- Carries one end of a small hardened gear shaft in an aluminium case, and takes its end thrust.
- Journal: 1.99 mm thick, ground; it reaches at least 1.85 mm past the bush's outer face, the least being with the thickest shim, 0.3 mm.
- Seat: a blind hole of 3.5 mm, 2.1 mm deep. One of the two seats is in the end of a tower only 6 mm across.
- What runs on the bush, 0.3 mm above the case face: at the tower the gear's flat end, 6.5 mm across; at the other seat a shim, 3 mm across.
- Load: up to 180 N sideways at stall, when the shaft hardly turns; light at 1,130 rpm.
- Grease; no water.
- Two in each servo, so 3,000 a year.

A steel journal in bare aluminium would wear it, so a brass sleeve goes between them. Free-cutting C360 turns and reams quickly.

The shank is 3.53 mm, 0.03 mm over its seat, and 2 mm long, so it stops 0.1 mm short of the bottom and the flange seats first. The flange is 0.3 mm thick, which sets the running height, and 4.8 mm across: wider than the shim, but inside the tower's edge. The gear's end overhangs the tower, and clears it by the flange's 0.3 mm.

The bore is 2.0 mm, for 0.01 mm of play. Pressing closes it by an estimated 0.02 mm, so it is sized again in place with a flat-ended burnishing pin, since the seat is blind. At least 1.45 mm of full bearing length gives 180 / (1.99 x 1.45) = 62 MPa at stall. Chamfers of 0.2 mm ease the journal and the shank in.

CAD program (build123d, mm):

```python
"""Rear bush."""

from collections import namedtuple
from build123d import *

SMALL_EDGE = 0.2
Bush = namedtuple("Bush", "bore shank")
REAR_BUSH = Bush(2, 2)
BUSH_D = 3.5
BUSH_PRESS = 0.03
FLANGE_D = 4.8
FLANGE_T = 0.3
UP = (Align.CENTER, Align.CENTER, Align.MIN)
DOWN = (Align.CENTER, Align.CENTER, Align.MAX)


def rim(part, z, diameter):
    """The circular edges of that diameter at height z."""
    return [e for e in part.edges().filter_by(GeomType.CIRCLE)
            if abs(e.arc_center.Z - z) < 1e-4 and abs(2 * e.radius - diameter) < 1e-4]


size = REAR_BUSH

with BuildPart() as bush:
    Cylinder(FLANGE_D / 2, FLANGE_T, align=UP)
    Cylinder((BUSH_D + BUSH_PRESS) / 2, size.shank, align=DOWN)
    Hole(size.bore / 2)
    chamfer(rim(bush, -size.shank, BUSH_D + BUSH_PRESS) + rim(bush, FLANGE_T, size.bore), SMALL_EDGE)

result = bush.part
```
